Loads are strapped to two aluminium channels on a drone's roof. The channels' sawn ends need covering, and each end has one screw that this part shares.

Datum: the screw's axis at roof level; y toward the channel's end.
- Channel: open upward, 25 wide, 15 high, 2 mm walls. It ends at y = 12.
- Screw: M3 x 12 cap head, through the channel's floor and the 1.5 mm roof into a standoff. It needs 5 mm of thread there and is driven from above.
- The screw holds both channel and stop. With 3.4 kg strapped on, that is under 10 N per screw at rest.
- Straps and gloves must not catch.
- Rain and sun. 480 a year, without moulds.

A hollow cap with a pillar inside is awkward to mill but simple to print, so it is laser-sintered in PA12.

The cap fits over the channel with 0.2 mm of play. Its end wall and top are 3.8 mm thick, its sides 2.8 mm. Inside, a 12 mm pillar stands on the channel's floor. The screw's head sinks into it and bears on 2 mm of nylon, so one screw clamps stop and channel together and still reaches 6.5 mm into the standoff. The screw pushes straight down onto the channel's floor, and the cap's walls end 0.5 mm above the roof. Sintering varies by about 0.2 mm, so walls that reach down to the roof can land before the pillar does, and then the screw bends the cap.

The nylon limits the torque. The head bears on 15 mm², so the usual 1 N m for M3, about 1,700 N, would press with 113 MPa on a material that bears about 48. At 0.3 N m it is 500 N and 34 MPa. Nylon creeps and some of that force goes, but the screw needs to hold under 10 N at rest; medium threadlocker keeps it from turning.

The screw's well is open to the rain, and without a drain water stands up to 12 mm deep over the steel head. So a slot leads through the pillar's side, 5 mm wide and 11 mm high from the well's floor, toward the middle of the channel, which drains through its strap slots. Surface tension can hold 15 mm of water behind a 2 mm hole, but only about 3 mm behind this slot, no higher than the head.

The block's upright and top outer edges are rounded by 2 mm for straps and gloves. The end face is plain. Upright grip grooves in it have sharp edges, on which a strap or glove can catch, and they run the way the cap lifts off, so they give fingers little grip. The cap sits loosely and comes off without them.

CAD program (build123d, mm):

```python
"""Rail stop. Caps the channel's end; +y is outward, z = 0 the deck."""

from build123d import *

WALL_PLAY = 0.2
CLEAR = {3: 3.4, 4: 4.5}
TRACK_YS = (-86, 104)
CHANNEL = (25, 15, 2)
CHANNEL_L = 214
STOP_L = 24
STOP_W = 31
STOP_H = 19
WALL_GAP = 0.5  # between walls and roof, so that the pillar lands first
DRAIN_W, DRAIN_H = 5, 11
UP = (Align.CENTER, Align.CENTER, Align.MIN)


def bore(at, along, d, depth, lead=0):
    """A round hole, with a lead-in chamfer at its mouth if something is pushed in."""
    with Locations(Plane(at, z_dir=along)):
        Cylinder(d / 2, depth, align=UP, mode=Mode.SUBTRACT)
        if lead:
            Cone(d / 2 + lead, d / 2 - lead, 2 * lead, align=UP, mode=Mode.SUBTRACT)


TRACK_HALF = (TRACK_YS[1] - TRACK_YS[0]) / 2

w, h, t = CHANNEL
end = CHANNEL_L / 2 - TRACK_HALF
with BuildPart() as stop:
    with Locations((0, end + 4 - STOP_L / 2, WALL_GAP)):
        Box(STOP_W, STOP_L, STOP_H - WALL_GAP, align=UP)
    fillet(stop.edges().filter_by(Axis.Z) + stop.faces().sort_by(Axis.Z)[-1].edges(), 2)
    with Locations((0, end + WALL_PLAY, 0)):
        Box(w + 2 * WALL_PLAY, 2 * STOP_L, h + WALL_PLAY, align=(Align.CENTER, Align.MAX, Align.MIN), mode=Mode.SUBTRACT)
    with Locations((0, 0, t)):
        Cylinder(6, h, align=UP)
    bore((0, 0, t + 2), (0, 0, 1), 6.5, STOP_H)
    with Locations((0, 0, t + 2)):  # drains the screw's well into the channel
        Box(DRAIN_W, STOP_L, DRAIN_H, align=(Align.CENTER, Align.MAX, Align.MIN), mode=Mode.SUBTRACT)
    Hole(CLEAR[3] / 2)

result = stop.part
```
